- Fixed pin on which the intermediate gear of a track drive turns, at 67 rpm, in chlorinated water without grease.
- Datum: the outer face of a plastic boss on the side frame; mm.
- The boss has a reamed 10 mm bore, 14.8 deep and open at its far end. A neighbouring shell begins there, so nothing may stick out.
- The gear's hub is 24 long with a bore of 10.1, and needs a little end play. Its outer end, 15 across, lies 2.5 deep in a recess 31 across. The pin must also keep the gear from coming off.
- Tooth forces at a stall: 118 N across at 6.2 out from the boss and 106 N the opposite way at 20.5. At the same places 43 N and 39 N act at right angles to these, both one way.
- It goes in from outside, through the gear.
- 40,000 a year.

The two cross forces make 106 x 20.5 - 118 x 6.2 = 1,440 N mm at the boss, and the other pair 1,070. Together that is 1,790 N mm. A 9.95 mm shank has a section modulus of 97 mm³, so the stress is 18 MPa, low for 316 stainless steel, which also suits the water.

Cold heading forms shank and head in one blow and wastes almost no bar. The head, 14 mm across and 2 mm thick, holds the gear on and lies within its recess. No clip or screw is needed.

The journal is ground to 9.95 mm, which leaves 0.15 mm in the gear's bore. It is 24.4 mm long, which gives the hub 0.4 mm of end play if the knurl starts at the boss's face. No shoulder stops the pin there, as the journal is thinner than the boss's bore. The press must therefore have a stop that leaves the head's underside 24.4 mm from the boss; 0.4 mm deeper, the head would clamp the gear.

Beyond it the shank is knurled to 10.08 mm and presses into the boss for about 12 mm. The pin ends 1.2 mm inside the bore's far end, clear of the shell behind. A chamfer leads it in.

The model, in FreeCAD:

```python
"""Gear pin."""

import FreeCAD as App
import Part
from FreeCAD import Vector

AXLE_D = 10
PIN_HEAD = 14
PIN_HEAD_T = 2
END_PLAY = 0.2
TRANSFER_HUB_L = 24
JOURNAL_R, PRESS_R = AXLE_D / 2 - 0.025, AXLE_D / 2 + 0.04  # ground to run in the gear; knurled and pressed into the frame
GEAR_PIN_L, GEAR_PIN_RUN = 38, TRANSFER_HUB_L + 2 * END_PLAY
GEAR_PIN = [(JOURNAL_R, 0), (JOURNAL_R, GEAR_PIN_RUN), (PRESS_R, GEAR_PIN_RUN + 0.5), (PRESS_R, GEAR_PIN_L - 0.8), (PRESS_R - 0.5, GEAR_PIN_L)]


def headed(shank):
    """The section of a pin with a flat head; z = 0 is the head's underside."""
    return [(0, -PIN_HEAD_T), (PIN_HEAD / 2, -PIN_HEAD_T), (PIN_HEAD / 2, 0), *shank, (0, shank[-1][1])]


points = [Vector(r, 0, z) for r, z in headed(GEAR_PIN)]
section = Part.Face(Part.makePolygon(points + points[:1]))
pin = section.revolve(Vector(0, 0, 0), Vector(0, 0, 1), 360)

result = pin
Part.show(result)
```
